Two motor leads, each 6 mm thick, leave a sheet-like cover through a notch, and need protection from its edge and a seal against dust. The cover's wall is 2 mm thick; the notch is 12 mm wide, open at the bottom where the cover stands on a flat mount, and ends in a half circle centred 18 mm above the mount. The leads pass at 8 and 18 mm, one above the other on the notch's centre line. Their plugs are already fitted and measure 9.8 x 13 mm and 22.4 x 17.2 mm across, latches included. The cover is lowered over the leads last. Plan for 1,000 a year, in dry air up to 40 °C.

Since the plugs can't pass holes that fit the leads, the bushing has to open sideways. A slit runs from its foot up through both holes, and the leads are laid in before the cover comes down.

The slit is moulded 0.5 wide and the middle is 12.5 wide. The 12 mm notch presses it shut by that half millimetre as the cover slides over it. The holes are 5.4 for 6 mm leads, so the rubber grips them and seals.

A flange 2 thick and 16 wide on each side of the wall keeps the bushing in place. Outside, it adds only 2 mm to the cover.

NBR is soft enough to open by hand. The groove between the flanges would be trapped in a mould that opened along the leads, so the mould parts through the holes' axes. A slide carries the two pins and the slit's blade.

CAD program (CadQuery, mm):

```python
"""Cable bushing."""

import cadquery as cq

COVER_WALL = 2
LEAD_Z = (8, 18)
NOTCH_W, BUSH_FLANGE, BUSH_HOLE = 12, 2, 5.4
BUSH_SLIT = 0.5  # as moulded; the bushing opens to take the leads, and the cover's notch presses it shut on them


def arch(width, plane):
    """The outline of the lead bushing: square at the mount, round over the upper lead."""
    return (
        plane.moveTo(-width / 2, 0)
        .lineTo(width / 2, 0)
        .lineTo(width / 2, LEAD_Z[1])
        .threePointArc((0, LEAD_Z[1] + width / 2), (-width / 2, LEAD_Z[1]))
        .close()
    )


def bushing_ways(depth):
    """The two holes for the leads, and the slit that leads up to them."""
    slit = (
        cq.Workplane("XZ")
        .center(0, LEAD_Z[1] / 2)
        .rect(BUSH_SLIT, LEAD_Z[1])
        .extrude(depth, both=True)
    )
    holes = (
        cq.Workplane("XZ")
        .pushPoints([(0, z) for z in LEAD_Z])
        .circle(BUSH_HOLE / 2)
        .extrude(depth, both=True)
    )
    return slit.union(holes)


neck = arch(NOTCH_W + BUSH_SLIT, cq.Workplane("XZ")).extrude(COVER_WALL / 2, both=True)
flange = arch(
    NOTCH_W + 2 * BUSH_FLANGE, cq.Workplane("XZ").workplane(offset=COVER_WALL / 2)
).extrude(BUSH_FLANGE)

bushing = (
    neck.union(flange)
    .union(flange.mirror("XZ"))
    .cut(bushing_ways(COVER_WALL / 2 + BUSH_FLANGE))
)

result = bushing
```
